- Keeps heat from crossing two bolted joints in a zinc casting machine.
- Joint 1: a gooseneck at about 430 °C hangs under a steel saddle by four M16 screws. The faces stand 6 mm apart. The nearest edge of the gooseneck's flange is 22 mm from a screw's axis.
- Joint 2: a cast-iron pot of molten zinc rests on a steel deck at four points, also 6 mm apart, with an M10 screw through each. Pot and zinc weigh about 200 kg. From a screw's axis it is 19 mm to the outer edge of the pot's rim and 18 mm to the edge of the deck's opening.
- Each shot tries to part joint 1 with 14.8 kN, on a line 35 mm from one pair of screws and 85 mm from the other. The gooseneck's nozzle also presses on a die with 9.5 kN, which pushes across the joint and is held by friction alone. The screws' preload must cover both, and it goes through this part.
- One part should serve both joints.
- 160 a year.

The part has to carry screw preload at 430 °C and still insulate, which rules out rubber, plastics and soft fibre. Rigid mica board does both. It comes as sheet, so a CNC router cuts the outline and the hole in one go and no tooling is needed.

The 6 mm gap sets the thickness. A 40 mm disc stays inside the 22 mm edge distance of joint 1. At joint 2 it overhangs the pot's rim by 1 mm and the deck's opening by 2 mm, which leaves about 990 mm² to bear. That does no harm: 50 kg of pot and an M10 screw of class 8.8 tightened fully, to about 30 kN, press it with 31 N/mm², which rigid mica bears. The 17.5 mm hole clears the M16 screw and passes the M10 as well, with more play there.

At joint 1 that leaves 1,016 mm² of bearing area. The shot takes 14.8 x 85 / 120 / 2 = 5.2 kN from the preload of each nearer screw. Holding the nozzle's push at a friction of 0.2 needs another 9.5 / 0.2 / 4 = 11.9 kN a screw. Together they press the pad with 17 N/mm², which rigid mica bears easily. With mica at about 0.3 W/mK and 350 K across it, a disc passes 0.3 x 0.001016 x 350 / 0.006 = 18 W. The screw through the middle remains a heat bridge.

The part in build123d (millimetres):

```python
"""Insulating pad."""

from functools import cache
from build123d import *

RIGHT = (1, 0, 0)
UP = (0, 0, 1)
ORIGIN = (0, 0, 0)
FLOOR = Location()
CLEAR = {3: 3.4, 4: 4.5, 5: 5.5, 6: 6.6, 8: 9, 10: 11, 12: 13.5, 16: 17.5}  # clearance holes


def facing(point, way):
    """A place whose z points along way; its y points up where it can."""
    across = Vector(UP).cross(Vector(way))
    return Plane(point, x_dir=across if across.length > 0.01 else RIGHT, z_dir=way).location


def spots(frame, points, way=UP):
    return [frame * facing(p, way) for p in (points if isinstance(points, list) else [points])]


def boss(d, points, way, length, mode=Mode.ADD):
    with Locations(*spots(FLOOR, points, way)):
        Cylinder(d / 2, length, align=(Align.CENTER, Align.CENTER, Align.MIN), mode=mode)


def drill(d, points, way, depth):
    boss(d, points, way, depth, Mode.SUBTRACT)


def stepped(start, *steps):
    """Cylinders along z, one on the other: (diameter, z where it ends)."""
    for d, end in steps:
        boss(d, (0, 0, start), UP, end - start)
        start = end


HEAT_PAD = 6
HEAT_PAD_D = 40


@cache
def make_insulating_pad():
    with BuildPart() as piece:
        stepped(0, (HEAT_PAD_D, HEAT_PAD))
        drill(CLEAR[16], ORIGIN, UP, HEAT_PAD)
    return piece.part


result = make_insulating_pad()
```
